Under a wall-hung outdoor transformer, a cover closes the rear half of the wiring space, keeps fingers out and lets water drain. Taking depth from the unit's centre (rear positive) and height from its underside, the side walls are 185 mm apart outside and end at 1.9, and the back panel's outer face is at depth 79.5, between two webs 178.9 mm apart that run on towards the building wall. One M4 nut sits behind each side wall at depth 40, height 8.6. The front cover's edge is at depth -1.25, and its 170 mm wide tongue reaches over this cover with its underside at height 2.0. The yearly need is 3,000, and the cover must come off with a screwdriver.

A tray with three lips does the job: two outside the side walls and one behind the back panel, each with 0.5 mm of play. It is punched and folded from 1.52 mm DC01, so its floor ends 0.5 mm under the front cover's tongue.

The rear lip is only 174 mm wide, because it has to pass between the webs; the corners are notched for them. The floor stops at depth 1.25, which leaves 2.5 mm to the front cover for scatter, and the tongue covers all but the ends of that gap from above.

The lips are 13 mm high. At height 8.6 the 5 mm screw holes then lie about 3 mm clear of the bend, so they can be punched in the flat blank without being pulled oval. The holes are larger than the M4 screws to take up folding error. Water drains through the ends of the gap, beside the tongue. The rear corners stay open too but pass little, because they lie under the back panel, whose lower edge is only 0.4 mm above the floor.

CAD program (build123d, mm):

```python
"""Rear pan."""

from build123d import *

T = 1.52
BEND_R = 1.5
WIDTH = 185
DEPTH = 159
PLAY = 0.5  # between a wall and the skirt or lip outside it: two coats and the bends' scatter
LIP = 13
CORNER_GAP = 0.2
SIDE_Y = 40
PAN_W, PAN_D = WIDTH + 2 * (PLAY + T), DEPTH + 2 * (PLAY + T)
SPLIT = 2.5  # between the pans
REAR_LIP_W = 174  # passes between the back's webs
SCREW_Z = 8.6
LIP_HOLE_D = 5
FRONT = Plane((0, -DEPTH / 2, 0), x_dir=(1, 0, 0), z_dir=(0, 1, 0))  # outer faces: z inward, y down
LEFT = Plane((-WIDTH / 2, 0, 0), x_dir=(0, -1, 0), z_dir=(1, 0, 0))
RIGHT = Plane((WIDTH / 2, 0, 0), x_dir=(0, 1, 0), z_dir=(-1, 0, 0))  # like the left
SCREW_PLACES = [FRONT * Pos(0, -SCREW_Z), LEFT * Pos(-SIDE_Y, -SCREW_Z), RIGHT * Pos(SIDE_Y, -SCREW_Z)]


def bent(points, t):
    """Section of a sheet of thickness t, bent along its middle line."""
    with BuildSketch() as section:
        with BuildLine():
            FilletPolyline(points, radius=BEND_R + t / 2)
        trace(line_width=t)
    return section.sketch


def channel(width, height, t):
    x = (width - t) / 2
    return bent([(-x, height), (-x, t / 2), (x, t / 2), (x, height)], t)


def tray(width, depth, height, t, lap=0):
    """A floor with four edges folded up; front and rear lips run on by lap over the ends of the side lips."""
    with BuildPart() as part:
        for plane, across, along in ((Plane.XZ, width, depth), (Plane.YZ, depth, width)):
            with BuildSketch(plane):
                add(channel(across, height, t))
            extrude(amount=along / 2 - t - BEND_R, both=True)
        with BuildSketch(Plane.XY.offset(t + BEND_R)):
            with GridLocations(width - t, 0, 2, 1):
                Rectangle(t, depth - 2 * (t + CORNER_GAP))
            with GridLocations(0, depth - t, 1, 2):
                Rectangle(width - 2 * (t + CORNER_GAP - lap), t)
        extrude(amount=height - t - BEND_R)
    return part.part


with BuildPart() as pan:
    add(tray(PAN_W, PAN_D, LIP, T))
    split(bisect_by=Plane.XZ.offset(-SPLIT / 2), keep=Keep.BOTTOM)
    notch = (PAN_W - REAR_LIP_W) / 2 - T
    with Locations([(side * (REAR_LIP_W + notch) / 2, PAN_D / 2 - T - BEND_R, 0) for side in (-1, 1)]):
        Box(notch, T + BEND_R, LIP, align=(Align.CENTER, Align.MIN, Align.MIN), mode=Mode.SUBTRACT)
    with Locations(SCREW_PLACES[1:]):
        Cylinder(LIP_HOLE_D / 2, 4 * T, mode=Mode.SUBTRACT)

result = pan.part
```
